Design the adjuster that meters air out of a cylinder's damping chamber. It works in a stepped hole in an aluminium cap. Depths are from the cap's face:

- 0 to 4 mm: a fixed ring with a 4.5 mm hole, fitted after your part; it must stop your part on its way out
- to 10 mm: 6.5 mm bore, with a 0.6 mm lead-in at its mouth
- to 17 mm: M4 x 0.5 thread
- then 3.5 mm bore, down to the edge of a 2.5 mm seat at 20.05 mm

Air at up to 12 bar comes in from the side just before the seat. None may escape to the face. The user sets the flow with a screwdriver, from shut to about 2 mm², over several turns. The setting must hold under vibration, and nothing may stand out of the face. -20 to 80 °C; 40,000 a year.

Fine metering comes from a slim cone on a fine thread. The stem tapers from 2.8 to 1.6 mm over 3 mm. Backed out 3.5 turns, or 1.75 mm, it leaves a 1.8 mm section in the 2.5 mm seat: 2.4 mm² open.

I turn it from C360 brass, which cuts cleanly at this size and does not rust. The 6.4 mm head holds a 4.8 x 1 O-ring in a 4.9 mm groove. The ring is squeezed from 1 to 0.8 mm, which seals the bore and gives the friction that keeps the setting. A short cone below the head leads the ring on.

The head meets the fixed ring after those 3.5 turns, with 4.4 mm of thread still engaged. Its 4.2 mm neck passes through the ring and is then flush with the face; shut, it lies 1.75 mm below. A slot 1 mm wide and 1.5 mm deep takes the screwdriver.

The part in build123d (millimetres):

```python
"""Cushion needle."""

from build123d import *

RETAINER_L = 4
NEEDLE_THREAD = 4
NEEDLE_PITCH = 0.5
NEEDLE_TURNS = 3.5
NEEDLE_NECK_D, NEEDLE_HEAD_D, NEEDLE_LAND, NEEDLE_SLOT_W, NEEDLE_SLOT_DEPTH = 4.2, 6.4, 0.6, 1, 1.5
NEEDLE_GROOVE_D = 4.9
NEEDLE_GROOVE_W = 1.4
NEEDLE_CONE_D, NEEDLE_CONE_L = 4.6, 1.1  # leads the O-ring over the head
NEEDLE_RELIEF, NEEDLE_RELIEF_D, NEEDLE_THREAD_END = 1, 3.3, 16.2
STEM_D, CONE_AT, TIP_D, TIP_AT = 2.8, 19.3, 1.6, 22.3
NEEDLE_TOP = NEEDLE_TURNS * NEEDLE_PITCH
NEEDLE_HEAD_AT = NEEDLE_TOP + RETAINER_L
NEEDLE_GROOVE_AT = NEEDLE_HEAD_AT + NEEDLE_LAND
NEEDLE_GROOVE_END = NEEDLE_GROOVE_AT + NEEDLE_GROOVE_W
NEEDLE_HEAD_END = NEEDLE_GROOVE_END + NEEDLE_LAND + NEEDLE_CONE_L


def section(points, plane=Plane.XZ):
    """A closed outline; on Plane.XZ it is the half section of a round piece."""
    with BuildSketch(plane) as outline:
        with BuildLine():
            Polyline(*points, close=True)
        make_face()
    return outline.sketch


NEEDLE = [(d / 2, -depth) for d, depth in [
    (0, NEEDLE_TOP), (NEEDLE_NECK_D - 0.4, NEEDLE_TOP), (NEEDLE_NECK_D, NEEDLE_TOP + 0.2), (NEEDLE_NECK_D, NEEDLE_HEAD_AT), (NEEDLE_HEAD_D, NEEDLE_HEAD_AT),
    (NEEDLE_HEAD_D, NEEDLE_GROOVE_AT), (NEEDLE_GROOVE_D, NEEDLE_GROOVE_AT), (NEEDLE_GROOVE_D, NEEDLE_GROOVE_END),
    (NEEDLE_HEAD_D, NEEDLE_GROOVE_END), (NEEDLE_HEAD_D, NEEDLE_HEAD_END - NEEDLE_CONE_L), (NEEDLE_CONE_D, NEEDLE_HEAD_END),
    (NEEDLE_RELIEF_D, NEEDLE_HEAD_END), (NEEDLE_RELIEF_D, NEEDLE_HEAD_END + NEEDLE_RELIEF), (NEEDLE_THREAD, NEEDLE_HEAD_END + NEEDLE_RELIEF),
    (NEEDLE_THREAD, NEEDLE_THREAD_END - 0.3), (NEEDLE_THREAD - 0.6, NEEDLE_THREAD_END), (STEM_D, NEEDLE_THREAD_END), (STEM_D, CONE_AT), (TIP_D, TIP_AT), (0, TIP_AT)]]

with BuildPart() as needle:
    revolve(section(NEEDLE), Axis.Z)
    with BuildSketch(Plane.XY.offset(-NEEDLE_TOP)):
        Rectangle(NEEDLE_HEAD_D, NEEDLE_SLOT_W)
    extrude(amount=-NEEDLE_SLOT_DEPTH, mode=Mode.SUBTRACT)

result = needle.part
```
